Empty cable reels leave a robot's trailer by rolling down a 10° slope beside its right cheek. Design the upper stretch of that track. Measure s along the cheek's inner face, up the slope from the track's lower end, and y inward from the cheek.

- Reel: 224 mm in diameter, 27 mm wide, up to 2 kg. It takes up y = 6 to 33 and rolls on both rims, whose outer edges lie at y = 6 and 29.
- Track surface: from s = 0 to 184. The reel comes free 1 mm above it at s = 173.
- Cheek: M4 threads at s = 26 and 128, 11.5 mm below the surface.
- A 3 mm sheet that catches the cable is to hang flat under the track, with M3 threads at s = 11 and 64, y = 18.

The next reel waits at y = 33, 1 mm above the surface, so nothing may stand up there. Nothing may catch a rim. Two a year.

A floor fixed along one edge to a wall is what an angle profile does, so I saw one from 35 × 20 × 3 mm stock in 6063-T6.

The 35 mm leg is the floor. It reaches 6 mm past the reel's inner rim, so both rims stay on it. The 20 mm leg hangs down against the cheek, where two M4 button screws hold it. Their heads are under the floor, out of the reel's way.

With the reel's 20 N shared by its rims, the floor sees about 0.3 N m at its root. Over 40 mm of length that is 5 MPa, so 3 mm is plenty.

The cable sheet hangs from two M3 screws, countersunk flush with the surface so that nothing stands up. No rim rolls over them: at y = 18 they lie about midway between the two. Their 6.8 mm countersinks fit within the 3 mm thickness.

The length is 184 mm, and all holes are drilled in a jig.

The model, in build123d:

```python
"""Exit lane. An angle down which the empty reel rolls on both its rims.

X is the brief's y, Z = 0 is the track surface, and Y points down the slope from the middle of the length: Y = 92 - s.
The constants are the trailer's: their s starts 324 mm further down the slope, their y has the cheek's face at -199, and their heights start 4.5 mm below the surface."""

from build123d import *

BAR, ANGLE_T, PANEL_T = 20, 3, 3
SLIDE_STRIP_T = 1.5
CHEEK_Y = 199
LANE_S, LANE_W, LANE_SCREWS_S, LANE_SCREW_N = (324, 508), 35, (350, 452), -7
APRON_SCREWS = ((335, -181), (388, -181))
CLEAR = {3: 3.4, 4: 4.5, 5: 5.5, 6: 6.6}
COUNTERSINK = {3: 6.8, 4: 9, 5: 11.3, 6: 13.5}
DOWN = (Align.CENTER, Align.CENTER, Align.MAX)
CUT = Mode.SUBTRACT


def facing(at, out, along=None):
    """A place whose Z points out of a face."""
    return Location(Plane(at, x_dir=along, z_dir=out))


def bored(d, depth):
    Cylinder(d / 2, depth, align=DOWN, mode=CUT)


def countersunk(d, depth):
    bored(CLEAR[d], depth)
    Cone(CLEAR[d] / 2, COUNTERSINK[d] / 2, (COUNTERSINK[d] - CLEAR[d]) / 2, align=DOWN, mode=CUT)


def angle_bar(length, width=BAR, top_holes=(), side_holes=()):
    """Runs along Y about its middle; one leg lies along +X under Z = 0, the other hangs down at X = 0. Holes: (across, y, diameter)."""
    with BuildPart() as angle:
        with BuildSketch(Plane.XZ):
            Polygon((0, 0), (0, -BAR), (ANGLE_T, -BAR), (ANGLE_T, -ANGLE_T), (width, -ANGLE_T), (width, 0), align=None)
        extrude(amount=length / 2, both=True)
        for x, y, d in top_holes:
            with Locations((x, y, 0)):
                bored(d, ANGLE_T)
        for z, y, d in side_holes:
            with Locations(facing((0, y, z), (-1, 0, 0))):
                bored(d, ANGLE_T)
    return angle.part


LANE_TOP = PANEL_T + SLIDE_STRIP_T

middle = sum(LANE_S) / 2
with BuildPart() as lane:
    add(angle_bar(LANE_S[1] - LANE_S[0], LANE_W, (), [(LANE_SCREW_N - LANE_TOP, middle - s, CLEAR[4]) for s in LANE_SCREWS_S]))
    with Locations(*[(y + CHEEK_Y, middle - s) for s, y in APRON_SCREWS]):
        countersunk(3, ANGLE_T)

result = lane.part
```
